Please design one half of a carrying handle for a pool robot. Two halves close into one handle, which must stay dry inside for years at 3 m depth, because it also serves as a float.

Datum: the grip's axis is x, with x = 0 in its middle; the legs run toward -y; the halves meet in the plane z = 0. The handle stands on two flat pads of the shell at y = -91, centred on x = ±142. Each pad is 62 mm along x and 50 mm along z. The shell is 3 mm thick there, and each pad has two screw holes for 4.2 x 16 tapping screws from inside, at z = ±16.5.

The legs lean 32° from the vertical. Someone may lift with 200 N straight up on the middle of the grip, with wet hands. Sun and chlorine all season. We need 16,000 halves a year and would like to pay for one mould only.

One mould means that the half must fit its own twin, turned half a turn about y. So the seam differs from end to end: for x above 0 it has a lip 1 mm thick and 1.5 mm high with a small energy director, and for x below 0 the step that receives them. An ultrasonic weld then closes the float all round.

ASA stands the sun and welds well. The wall is 2.5 mm. The grip is 37 x 36 mm and straight for 100 mm, for a hand. It swells to 60 x 48 mm at the elbows and legs, because the lean turns 200 N into 200 x sin 32° = 106 N across the legs, with 91 mm of lever.

That moment and the direct pull load the worst screw with about 160 N. Each half has one screw port per foot, with a blind 3.3 mm pilot 14 mm deep, so no screw opens the float. One slide forms both feet.

The model, in CadQuery:

```python
"""Handle half. Four alike: two are welded ultrasonically into a sealed float. One end's lip and energy director meet the other end's step."""

import math
import cadquery as cq

DRAFT = 1
FRAME_SCREW = (4.2, 16, 3.3, 4.6, 9)
LEG_X, LEG_LENGTH, ELBOW_R, HANDLE_WALL = 142, 91, 56, 2.5
ELBOW_SECTION, GRIP_SECTION = (60, 48, 22), (37, 36, 16.5)  # wide, thick, corner
GRIP_X, ELBOW_X = 50, 63
HANDLE_SCREW_Z, HANDLE_PILOT = 16.5, 14
LIP_T, LIP_H, LIP_PLAY, DIRECTOR_W, DIRECTOR_H = 1, 1.5, 0.15, 0.5, 0.35  # the weld's step and its energy director


def tan(degrees):
    return math.tan(math.radians(degrees))


def rounded(wide, thick, corner):
    return cq.Sketch().rect(wide, thick).vertices().fillet(corner)


def handle_body(inset):
    """The whole handle in its own plane: the grip along x, the legs toward -y."""
    elbow, grip = ([wide - 2 * inset, thick - 2 * inset, corner - inset] for wide, thick, corner in (ELBOW_SECTION, GRIP_SECTION))
    body = cq.Workplane("YZ").placeSketch(rounded(*grip)).extrude(GRIP_X + inset / 2)
    sections = [
        rounded(*(g + (e - g) * full for g, e in zip(grip, elbow))).moved(cq.Location((0, 0, x)))
        for x, full in ((GRIP_X + inset / 2, 0), (GRIP_X + 2.5 + inset * 0.75, 0.43), (GRIP_X + 7 + inset * 0.6, 0.82), (ELBOW_X + inset / 3, 1))
    ]
    body = body.union(cq.Workplane("YZ").placeSketch(*sections).loft())
    path = (
        cq.Workplane("XY")
        .moveTo(ELBOW_X + inset / 3, 0)
        .lineTo(LEG_X - ELBOW_R, 0)
        .tangentArcPoint((ELBOW_R, -ELBOW_R))
        .lineTo(LEG_X, -LEG_LENGTH)
    )
    leg = (
        cq.Workplane("YZ", origin=(ELBOW_X + inset / 3, 0, 0))
        .placeSketch(rounded(*elbow))
        .sweep(path, transition="transformed")
    )
    body = body.union(leg)
    if inset:
        floor = cq.Plane((0, inset - LEG_LENGTH, 0), (1, 0, 0), (0, 1, -tan(DRAFT)))
        body = body.cut(cq.Workplane(floor).rect(400, 100).extrude(-10))
    return body.mirror("YZ", union=True)


def handle_seam(outer, inner, x=0, side=1):
    """The band of the halves' seam between two insets from the handle's skin, on one side of x."""
    plane = cq.Face.makePlane(400, 400, (x + side * 200, 0, 0), (0, 0, 1))
    return plane.intersect(handle_body(outer).val()).cut(handle_body(inner).val()).Faces()[0]


land = HANDLE_WALL - LIP_T - LIP_PLAY
step, lip = handle_seam(land, HANDLE_WALL + 0.5, LIP_PLAY, -1), handle_seam(HANDLE_WALL - LIP_T, HANDLE_WALL, 2 * LIP_PLAY)
root, crest = (handle_seam((land - wide) / 2, (land + wide) / 2) for wide in (DIRECTOR_W, 0.1))

# screw ports in the feet
port = (
    cq.Sketch()
    .push([(x, HANDLE_SCREW_Z) for x in (-LEG_X, LEG_X)])
    .circle(3.9)
    .reset()
    .push([(x, HANDLE_SCREW_Z + 6) for x in (-LEG_X, LEG_X)])
    .trapezoid(8.2, 12, 90 - DRAFT, angle=180)
    .reset()
    .clean()
)
ports = (
    cq.Workplane("XZ", origin=(0, 1 - LEG_LENGTH, 0))
    .placeSketch(port)
    .extrude(-15.5)
    .intersect(handle_body(HANDLE_WALL / 2))
)

half = (
    handle_body(0)
    .cut(handle_body(HANDLE_WALL))
    .union(ports)
    .intersect(cq.Workplane("XY").box(400, 300, 100, centered=(True, True, False)))
)

# the weld's joint
half = (
    half.cut(cq.Solid.extrudeLinear(step, cq.Vector(0, 0, LIP_H + 0.2)))
    .union(cq.Solid.extrudeLinear(lip, cq.Vector(0, 0, -LIP_H)))
    .union(cq.Solid.makeLoft([root.outerWire(), crest.moved(cq.Location((0, 0, -DIRECTOR_H))).outerWire()], True))
)

pilots = (
    cq.Workplane("XZ", origin=(0, -LEG_LENGTH, 0))
    .pushPoints([(x, HANDLE_SCREW_Z) for x in (-LEG_X, LEG_X)])
    .circle(FRAME_SCREW[2] / 2)
    .extrude(-HANDLE_PILOT)
)

result = half.cut(pilots)
```
